Design the pinion that takes 4.3 mN·m at stall, and up to 24,500 rpm at 7.4 V, from the Ø1 h5 shaft of a micro servo's motor. It must drive a 50-tooth wheel (module 0.18, 20°, shift −0.45) at 5:1 and 5.4 mm centres; from the pinion's underside, which sits 0.1 mm above the motor's nose, the wheel's teeth span 0.3 to 0.9 mm and the shaft ends at 1.3 mm. Motor and pinion go in together from below, through a Ø3.0 hole and, out of sight, into mesh with the waiting wheel, in a greased gearbox built 50,000 times a year.

Ten teeth of module 0.18 give the 5:1 ratio. A shift of +0.45 matches the wheel and avoids undercut. The tips come to Ø2.3, which passes the Ø3.0 hole.

Only 0.25 mm of metal is left between bore and tooth roots, too little for a key or screw, so the pinion is pressed on. The bore is Ø0.985 H6, 0.005 to 0.015 mm tight on the shaft. That stretches the rim by 0.5 to 1.5 %, beyond its elastic range. A hardened rim could crack, so the 42CrMo4 stays as sintered and the bore is reamed last. The tooth force is small: 4.3 mN·m/0.9 mm = 4.8 N.

Metal injection moulding suits so small a toothed part at this volume. The length of 1.3 mm uses the whole shaft end for grip. The upper tooth ends have 0.2 mm chamfers, which help them find the wheel's gaps.

The model, in FreeCAD:

```python
"""Motor pinion. The ends of its teeth are chamfered, since it slides into mesh from below."""

import math
import FreeCAD as App
import Part
from FreeCAD import Vector


class Gear:
    def __init__(self, teeth, module, shift, thin, h):
        self.teeth = teeth
        self.module = module
        self.shift = shift
        self.thin = thin
        self.h = h


LEAD_IN = 0.2  # chamfer on the upper ends of the teeth
PRESSURE_ANGLE = 20
BREAK = 0.1
HUB_PRESS = 0.015  # the bore is so much smaller than the shaft: this fit carries the torque
TIP_CUT, DEDENDUM = 0.06, 1.3  # in modules: the pinions' shortened tips, and the depth of a fully rounded root
MOTOR_PINION = Gear(10, 0.18, 0.45, 0, 1.3)
MOTOR_SHAFT_D = 1


def polar(r, degrees):
    return Vector(r * math.cos(math.radians(degrees)), r * math.sin(math.radians(degrees)), 0)


def tip_d(gear):
    return gear.module * (gear.teeth + 2 + 2 * gear.shift - (2 * TIP_CUT if gear.shift > 0 else 0))


def root_d(gear):
    return gear.module * (gear.teeth - 2 * DEDENDUM + 2 * gear.shift)


def pressure_at(gear, r):
    """The involute's pressure angle at radius r, in radians; under the base circle the flank is radial."""
    return math.acos(min(gear.module * gear.teeth / 2 * math.cos(math.radians(PRESSURE_ANGLE)) / r, 1))


def half_tooth(gear, r):
    """Half the angle that an involute tooth takes at radius r."""
    pressure, here = math.radians(PRESSURE_ANGLE), pressure_at(gear, r)
    thickness = gear.module * (math.pi / 2 + 2 * gear.shift * math.tan(pressure)) - gear.thin
    return math.degrees(thickness / (gear.module * gear.teeth) + math.tan(pressure) - pressure - math.tan(here) + here)


def foot_r(gear):
    """Where the flank ends, so that one arc touches both flanks of a gap and the root circle."""
    low, high = root_d(gear) / 2, tip_d(gear) / 2
    for _ in range(30):
        r = (low + high) / 2
        gap = math.radians(180 / gear.teeth - half_tooth(gear, r))
        slope = gap + pressure_at(gear, r)
        floor = r * math.cos(gap) - r * math.sin(gap) * (1 - math.sin(slope)) / math.cos(slope)
        low, high = (r, high) if floor < root_d(gear) / 2 else (low, r)
    return r


def spline(points):
    curve = Part.BSplineCurve()
    curve.interpolate(points)
    return curve.toShape()


def teeth(gear):
    """A gear's outline with a tooth on +x; the roots are fully rounded."""
    root, foot, tip, pitch = root_d(gear) / 2, foot_r(gear), tip_d(gear) / 2, 360 / gear.teeth
    radii = [foot + (tip - foot) * (k / 4) ** 1.5 for k in range(5)]
    edges = []
    for k in range(gear.teeth):
        rising, falling = ([polar(r, k * pitch + side * half_tooth(gear, r)) for r in radii] for side in (-1, 1))
        following = polar(foot, (k + 1) * pitch - half_tooth(gear, foot))
        edges += [spline(rising),
                  Part.Arc(rising[-1], polar(tip, k * pitch), falling[-1]).toShape(),
                  spline(falling[::-1]),
                  Part.Arc(falling[0], polar(root, (k + 0.5) * pitch), following).toShape()]
    return Part.Face(Part.Wire(edges))


def turned(*points):
    """A half section (radius, z) revolved about z. It starts on +y, in a gap between two teeth."""
    corners = [Vector(0, radius, z) for radius, z in points]
    section = Part.Face(Part.makePolygon(corners + corners[:1]))
    return section.revolve(Vector(0, 0, 0), Vector(0, 0, 1), 360)


def gear_bore(d, bottom, top):
    """A bore with both mouths chamfered."""
    r = d / 2
    return turned((0, bottom), (r + BREAK, bottom), (r, bottom + BREAK), (r, top - BREAK), (r + BREAK, top), (0, top))


r, h = tip_d(MOTOR_PINION) / 2, MOTOR_PINION.h
pinion = teeth(MOTOR_PINION).extrude(Vector(0, 0, h))
pinion = pinion.cut(turned((r + BREAK, h - 1.5 * LEAD_IN), (r + BREAK, h), (r - LEAD_IN, h)))
pinion = pinion.cut(gear_bore(MOTOR_SHAFT_D - HUB_PRESS, 0, h))

result = pinion.removeSplitter()
Part.show(result)
```
